Job: hold the socket on which exchangeable units stand, at the top of an indoor robot. Measure from the robot's vertical axis, x to the side, y to the rear, in mm.

Below are four pillars with M4 threads at x ±70, y ±30. The socket ring above is 112 across, with three M4 threads on a 98 circle, at 30°, 150° and 270° from +x. A contact block stands on two M3 standoffs at x ±14, y 16; its leads go down between them through a grommet that needs a 16 mm hole. A release button at y 74 has a 4 mm peg that dips through this piece. Its spring, 6.4 across, stands here and pushes with up to 7 N, and the pressed button lands here too. A computer fan, 38 across, needs air through here at y −16.

Units weigh up to 2.5 kg; assume that one pillar may take all 25 N. Make 50 a year.

The ring needs a flat bed, and the pillars stand outside it. So the plate is a disc of 112 mm with four arms, 12 wide, out to the pillars. It is laser cut from aluminium 5052-H32.

About 20 mm of each arm is free between ring and pillar. With all 25 N on one arm, the moment is 500 N mm. At 3 mm thick that gives 500/18 = 28 MPa, well below the alloy's yield.

A tongue 16 wide reaches back under the release button. It seats the spring, stops the button's stroke, and has a 4.6 hole that leaves the peg 0.3 all round.

An opening of 52 × 32 lies over the fan. It ends at the centre line, and 8 mm of metal remains before the grommet's hole. The contact block's standoffs are clinched into 4.2 holes, 3.9 mm clear of that hole. Ring and pillar screws pass through 4.5 holes.

The model, in CadQuery:

```python
"""Top plate."""

import math
import cadquery as cq

CHASSIS_T = 3
SMALL_GROMMET = (16, 12, 20)
PILLAR_AT = (70, 30)
STANDOFF_D = 4.2
RING_D = 112
RING_CIRCLE = 98
BOLT_PLAY = 0.3
BUTTON_Y = 74
LATCH_PEG = 4
LATCH_TONGUE = 16
BLOCK_Y = 16
BLOCK_HOLES = 28
CLEAR = {2.2: 2.5, 2.9: 3.2, 3: 3.4, 4: 4.5}


def grid(a, b):
    return [(x * a / 2, y * b / 2) for x in (1, -1) for y in (-1, 1)]


def polar(r, angle):
    return r * math.cos(math.radians(angle)), r * math.sin(math.radians(angle))


def circle_of(d, count, first):
    return [polar(d / 2, first + 360 * k / count) for k in range(count)]


PILLARS = grid(2 * PILLAR_AT[0], 2 * PILLAR_AT[1])
RING_SCREWS = circle_of(RING_CIRCLE, 3, 30)
BLOCK_POSTS = [(s * BLOCK_HOLES / 2, BLOCK_Y) for s in (-1, 1)]

plate = cq.Workplane("XY").circle(RING_D / 2).extrude(CHASSIS_T)
for x, y in PILLARS[:2]:
    arm = (
        cq.Workplane("XY")
        .slot2D(2 * math.hypot(x, y) + 12, 12, math.degrees(math.atan2(y, x)))
        .extrude(CHASSIS_T)
    )
    plate = plate.union(arm)
tongue = (
    cq.Workplane("XY")
    .center(0, BUTTON_Y / 2)
    .slot2D(BUTTON_Y + LATCH_TONGUE, LATCH_TONGUE, 90)
    .extrude(CHASSIS_T)
)
plate = plate.union(tongue)

# air for the computer's fan
window = (
    cq.Workplane("XY", origin=(0, -BLOCK_Y, 0))
    .rect(52, 32)
    .extrude(CHASSIS_T)
    .edges("|Z")
    .fillet(8)
)

result = (
    plate.cut(window)
    .faces(">Z")
    .workplane(origin=(0, 0, 0))
    .pushPoints([(0, BUTTON_Y)])
    .hole(LATCH_PEG + 2 * BOLT_PLAY)
    .pushPoints(PILLARS + RING_SCREWS)
    .hole(CLEAR[4])
    .pushPoints(BLOCK_POSTS)
    .hole(STANDOFF_D)
    .pushPoints([(0, BLOCK_Y)])
    .hole(SMALL_GROMMET[0])
)
```
